- One of three jaws in a pneumatic gripper that loads blanks into lathes. Slides radially by 5 mm either way from mid stroke.
- Datum: the gripper's axis and the rear face of its body; figures at mid stroke.
- Guide in the body: a radial slot 16.1 mm wide, out to radius 58, with grooves 22 mm wide and 3.1 mm high from heights 33, 40 and 47.
- Drive: a wedge moves along the axis by 5 mm either way. Its fork, 6.2 mm wide, carries a bronze block 10 x 7 x 6 mm, its corners rounded to 2 mm, on a pin at radius 19, height 44. It pulls with 600 N.
- A fixed cap, 44 mm across, lies at height 58; no chips may get in under it.
- Finger holder: sits at height 61.5 over a 16 mm wide top, on two M4 screws at radii 33.5 and 53.5.
- Grip: 270 N, 80 mm above the middle groove.
- Coolant and chips. 1800 a year.

Axial pull has to become an equal radial stroke, so a slot at 45 degrees takes the bronze block. It is cut through a 6 mm tongue that runs in the wedge's fork. The block's flats press with 600 x 1.41 / 36 mm² = 24 MPa, moving, so the tongue is induction hardened.

The grip tips the jaw with 21.6 N m. Three pairs of ribs, each 3 mm high and standing out 2.8 mm, share that. Fully open, 23 mm of them is still guided and the mean pressure is about 7 MPa. The ribs have 0.1 mm of play in height, and the 16 mm body guides sideways.

A thin shelf, 2.3 mm thick, runs inward 0.2 mm below the cap. Even with the jaw open it reaches under the cap's round edge, by 1.8 mm beside the tongue and 0.5 mm at its corners, and keeps chips out. The top has two M4 threads, 8 mm deep.

It is milled from tempered 42CrMo4 flat bar, one flank at a time, and blackened.

CAD program (OpenSCAD, mm):

```openscad
// Jaw.

$fn = 96;
eps = 0.01;

PITCH = 0.7;  // M4
TAP_DRILL = 3.3;

BODY_TOP = 58;
GUIDE_REACH = 58;
JAW_WIDTH = 16;
JAW_RIBS = [33, 40, 47];
JAW_RIB = [22, 3];
JAW_BACK = 30;
JAW_TOP = 61.5;
JAW_PLAY = 0.1;
HOOK = [19, 44];
TONGUE = 6;
SLIDE_BLOCK = [10, 7, 2];
JAW_SHELF = [15, 55.5, BODY_TOP - 0.2];  // end, underside, top: it runs under the cap and keeps chips out
FINGER_X = 43.5;
FINGER_SCREW = 4;
FINGER_THREAD = 8;  // depth of the thread
JAW_FLANKS = [  // from z, to z, from x
    [24, JAW_RIBS[0], JAW_BACK],
    [JAW_RIBS[0] + JAW_RIB[1], JAW_RIBS[1], JAW_BACK],
    [JAW_RIBS[1] + JAW_RIB[1], JAW_RIBS[2], JAW_BACK],
    [JAW_RIBS[2] + JAW_RIB[1], 66, JAW_SHELF[0]],
];

// A milled flat or pocket with round corners, from the middle of its floor up.
module pocket(length, width, height, radius = 11) {
    linear_extrude(height)
        hull()
            for (x = [-1, 1], y = [-1, 1])
                translate([x * (length / 2 - radius), y * (width / 2 - radius)])
                    circle(radius);
}

// Places a pocket on both sides of the jaw, with its floor at a distance from the middle plane.
module both_sides(x, floor_y, z) {
    for (side = [0, 1])
        mirror([0, side, 0])
            translate([x, -floor_y, z])
                rotate([90, 0, 0])
                    children();
}

// A blind tapped hole, down from its mouth.
module tapped(d, depth) {
    translate([0, 0, -depth])
        cylinder(d = d, h = depth + eps);
    translate([0, 0, -depth - 2 * PITCH])
        cylinder(d = TAP_DRILL, h = depth + 2 * PITCH);
}

module jaw_outline() {
    polygon([[23, 30], [GUIDE_REACH, 30], [GUIDE_REACH, JAW_TOP], [7, JAW_TOP], [7, 46]]);
}

module jaw_cuts() {
    // the tongue, below and in front of the shelf
    for (p = [[JAW_BACK, JAW_SHELF[1], 24, 32], [JAW_SHELF[0], 64, 14, 20]])
        both_sides(p[0] - p[2] / 2, TONGUE / 2, p[1] - p[3] / 2)
            pocket(p[2], p[3], 8, 6);

    // the top of the shelf
    translate([JAW_BACK - 12, 0, JAW_SHELF[2]])
        pocket(24, 32, JAW_TOP - JAW_SHELF[2] + eps, 7);

    // the flanks between the ribs
    for (f = JAW_FLANKS) {
        width = f[1] - f[0];
        both_sides((f[2] + GUIDE_REACH) / 2, JAW_WIDTH / 2, (f[0] + f[1]) / 2)
            pocket(GUIDE_REACH - f[2] + width + 1, width, 3, width / 2);
    }

    // the slot for the slide block, through the tongue
    slot = SLIDE_BLOCK[1] + JAW_PLAY;
    translate([HOOK[0], TONGUE / 2 + 0.5, HOOK[1]])
        rotate([90, 0, 0])
            rotate(-45)
                pocket(27, slot, TONGUE + 1, slot / 2);

    // the threads for the finger's screws
    for (step = [-10, 10])
        translate([FINGER_X + step, 0, JAW_TOP])
            tapped(FINGER_SCREW, FINGER_THREAD);
}

difference() {
    rotate([90, 0, 0])
        linear_extrude(JAW_RIB[0] - 0.4, center = true)
            jaw_outline();
    jaw_cuts();
}
```
